Two distance pieces keep the lower part of a robot's battery wall parallel to its chest plate. Datum: the inner face of the chest plate, on the strut's axis.

- Chest plate: 9 mm thick, with a 5.5 mm hole for an M5 x 16 screw from outside.
- Battery wall: inner face at 104 mm, 3 mm sheet, with a 5.5 mm hole for an M5 x 12 screw from outside.
- Both plates end 8 mm from the axis on one side.
- The wall carries 8.6 kg of batteries, centred 49 mm behind its inner face, and is also held 140 mm higher up. This pushes on the two struts together with about 30 N, and a few times that at each step.
- Dry, inside a closed torso.
- 200 pieces a year.

The push is only tens of newtons, so strength doesn't size this part; the screw threads do. A round bar of 12 mm leaves 3.5 mm of metal round an M5 thread and stays inside the plates' edge, 8 mm away.

Bar of 6061-T6 is sawn to 104 mm and tapped at both ends. That needs no milling, and the sawn faces set the distance between the plates. It is tumbled to take off the burrs.

The threads are 12 mm deep. Through the 9 mm plate the longer screw enters by 7 mm; through the 3 mm sheet the shorter one enters by 9 mm. Neither reaches the end of its thread, so both clamp the plates firmly. The two ends are alike, so the strut can't be fitted the wrong way round.

CAD program (CadQuery, mm):

```python
"""Strut. Z runs along its axis from the middle of its length: the chest plate's inner face is at z = -52, the battery wall's at z = 52."""

import cadquery as cq

PITCH = {2: 0.4, 2.5: 0.45, 3: 0.5, 4: 0.7, 5: 0.8, 6: 1, 8: 1.25}


def tapped(d, z0, depth):
    """Threads from z0 inward; the core drill goes four pitches deeper."""
    start = cq.Workplane("XY", origin=(0, 0, z0))
    core = start.circle((d - PITCH[d]) / 2).extrude(depth + 4 * PITCH[d])
    return start.circle(d / 2).extrude(depth).union(core)


CHEST_Y = -54
BAY_Y = 50
STRUT_D = 12

half = (BAY_Y - CHEST_Y) / 2
thread = tapped(5, -half, 12)
strut = (
    cq.Workplane("XY")
    .circle(STRUT_D / 2)
    .extrude(half, both=True)
    .cut(thread)
    .cut(thread.mirror("XY"))
)

result = strut
```
